- Closes the rear of a motor and carries the rotor's rear bearing.
- Stations in mm outward from the joint with the frame:
  - joint: frame bore 264 mm, 7 mm deep; four M12 screws at 146 mm radius, every 90 degrees
  - 13.2 to 29.2: ball bearing, 62 mm outside, free to slide
  - 29.2 to 32: wave spring that pushes the bearing inward with 120 N
  - 33 to 40: shaft seal, 47 mm outside
  - 48: a fan turns
- Load: about 200 N of rotor weight. The air gap is only 0.4 mm, so the bearing must be true to the frame's bore.
- Cooling air passes outside, between the 270 mm barrel and a 327 mm cowl.
- Dust and water jets; light weight wanted.
- 3,000 a year.

Loads are small and accuracy is what counts. An aluminium die casting gives a light cup with walls of 4 to 5 mm, thickening to 9 mm at the joint, and the lathe then cuts the faces that matter.

Those are the 263.98 mm spigot, 6 mm long, which centres it in the frame, and the bores for bearing and seal. The bearing's bore is 19.8 mm deep: 16 for the bearing, 2.8 for the spring and 1 for the chamfer. The bearing can slide as the shaft warms, while the spring keeps it from rattling.

Eight ribs, 3.8 mm thick, tie the hub to the rim without a heavy end wall.

The cup stays within 276 mm across, so air can pass; only four lugs stand out, for the screws. Each lug is cored hollow down to a 6.5 mm floor, which avoids a thick lump that would cast porous. That floor limits the screws to about 25 Nm.

The model, in CadQuery:

```python
"""Rear shield. The joint with the frame lies at z = 40, and z runs inward, toward the motor."""

import math
import cadquery as cq

PLAY = 0.02
MOUTH = 1
BEARINGS = {"6206": (30, 62, 16)}
BORES = {name: sizes[1] for name, sizes in BEARINGS.items()}  # H6: the outer ring slides in
REAR_SEAL = (30, 47, 7)
THREADS = {12: (1.75, 13.5, 18)}
DIE_STOCK, DIE_DRAFT = 0.6, 1.5
BARREL_R = 135
RING_R = 138
RING_L = 12
REGISTER_D, REGISTER_L = 264, 6
LUG_R = 146
LUG_W = 30
LUG_TIP = 158
LUG_FLOOR = 6.5
SHIELD_LUG_L = 23
REAR_SHIELD_L = 40
BEARING_DEPTH = (14, 8)
WAVE_H = 2.8
COWL_D = 327


def polar(radius, angle):
    return radius * math.cos(math.radians(angle)), radius * math.sin(math.radians(angle))


QUARTERS = [0, 90, 180, 270]


def turned(profile, rounds=()):
    """A body of revolution about z through (r, z) points; rounds are (index, radius)."""
    body = cq.Workplane("XZ").polyline(profile).close().revolve(360, (0, 0, 0), (0, 1, 0))
    for index, radius in rounds:
        r, z = profile[index]
        body = (
            body.edges("%CIRCLE")
            .filter(lambda e: abs(e.radius() - r) < 1e-3 and abs(e.Center().z - z) < 1e-3)
            .fillet(radius)
        )
    return body


def drafted(outline, height, draft, edge=0):
    """An outline raised with draft, its top edge rounded."""
    body = cq.Workplane("XY").placeSketch(outline).extrude(height, taper=draft)
    if edge:
        body = body.faces(">Z").edges().fillet(edge)
    return body


def rounded(length, width, radius):
    return cq.Sketch().rect(length, width).vertices().fillet(radius).reset()


def seat_profile(d, mouth, end):
    """A bore (r, z) from its chamfered mouth inward."""
    return [(d / 2 + MOUTH, mouth), (d / 2, mouth + math.copysign(MOUTH, end - mouth)), (d / 2, end)]


LUG_HOLES = [polar(LUG_R, angle) for angle in QUARTERS]
OUTSIDE_R = COWL_D / 2 + 12


def lug_hollow(length):
    hollow = drafted(rounded(18.5, LUG_W - 8, 3), length - LUG_FLOOR, 2)
    return hollow.rotate((0, 0, 0), (1, 0, 0), 180).translate((LUG_R - 1.3, 0, 0))


def lug_pins(length, through):
    """The cores of the lugs, down from their joint face at z = 0: a hollow, and the screw's hole in its floor"""
    hole = turned([
        (0, 1 - length + LUG_FLOOR),
        (7.1, 1 - length + LUG_FLOOR),
        (THREADS[12][1] / 2, -length - through),
        (0, -length - through),
    ]).translate((LUG_R, 0, 0))
    pin = lug_hollow(length).union(hole)
    return [pin.rotate((0, 0, 0), (0, 0, 1), angle) for angle in QUARTERS]


REAR_SHIELD = (REAR_SHIELD_L, BORES["6206"], REAR_SEAL[1], BEARING_DEPTH[1], BEARINGS["6206"][2] + WAVE_H + MOUTH)
SHIELD_WALL = 4.4


def shield_casting(shield):
    """A ribbed cup with four lugs, open toward +z; its outer face stays as cast, at z = -0.6."""
    length, bearing, seal, depth, seat = shield
    s, hub, r, end = DIE_STOCK, depth + seat, REGISTER_D / 2, length + REGISTER_L

    cup = turned(
        [
            (seal / 2 - s, -s),
            (r - 1, -s),
            (BARREL_R, length - RING_L),
            (RING_R - 0.3, length - RING_L + 3),
            (RING_R, length + s),
            (r + s + 0.3, length + s),
            (r + s, end),
            (r - 3, end),
            (r - 4.7, SHIELD_WALL),
            (bearing / 2 + 5, SHIELD_WALL),
            (bearing / 2 + 4, hub),
            (bearing / 2 - s, hub),
            (bearing / 2 - s - 1, depth + s),
            (seal / 2 - s - 0.5, depth + s),
        ],
        [(1, 5), (8, 2), (9, 2)],
    )
    cup = cup.cut(turned([
        (seal / 2 + 3, -s),
        (bearing / 2 + 1.5, -s),
        (bearing / 2 - 1, depth - 6),
        (seal / 2 + 4, depth - 6),
    ]))  # thins the hub's root

    # a scallop under each screw's head
    scallop = turned([(0, -s), (14.5, -s), (13.5, length - SHIELD_LUG_L), (0, length - SHIELD_LUG_L)])
    for x, y in LUG_HOLES:
        cup = cup.cut(scallop.translate((x, y, 0)))

    lug_l = LUG_TIP - r + 1
    lug = (
        drafted(rounded(lug_l, LUG_W, 4), SHIELD_LUG_L + s, DIE_DRAFT, 1.5)
        .rotate((0, 0, 0), (1, 0, 0), 180)
        .translate((LUG_TIP - lug_l / 2, 0, length + s))
    )
    for angle in QUARTERS:
        cup = cup.union(lug.rotate((0, 0, 0), (0, 0, 1), angle))

    rib = drafted(rounded(r - bearing / 2 - 4, 3.8, 1.4), hub - SHIELD_WALL - 3, 1.5).translate(
        ((r + bearing / 2) / 2 - 0.5, 0, SHIELD_WALL - 1)
    )
    for i in range(8):
        cup = cup.union(rib.rotate((0, 0, 0), (0, 0, 1), 22.5 + 45 * i))

    for pin in lug_pins(SHIELD_LUG_L + s, 0):
        cup = cup.cut(pin.translate((0, 0, length + s)))
    return cup


def spigot_cut(d, face, tip):
    """What the lathe takes off round a spigot, which has a lead-in."""
    r, lead = d / 2, math.copysign(0.8, tip - face)
    return [(r, face), (OUTSIDE_R, face), (OUTSIDE_R, tip), (r - 0.8, tip), (r, tip - lead)]


def shield_cuts(shield):
    length, bearing, seal, depth, seat = shield
    bores = [
        (0, -DIE_STOCK),
        *seat_profile(seal, -DIE_STOCK, depth),
        *seat_profile(bearing, depth + seat, depth)[::-1],
        (0, depth + seat),
    ]
    return [bores, spigot_cut(REGISTER_D - PLAY, length, length + REGISTER_L)]


part = shield_casting(REAR_SHIELD)
for profile in shield_cuts(REAR_SHIELD):
    part = part.cut(turned(profile))

result = part
```
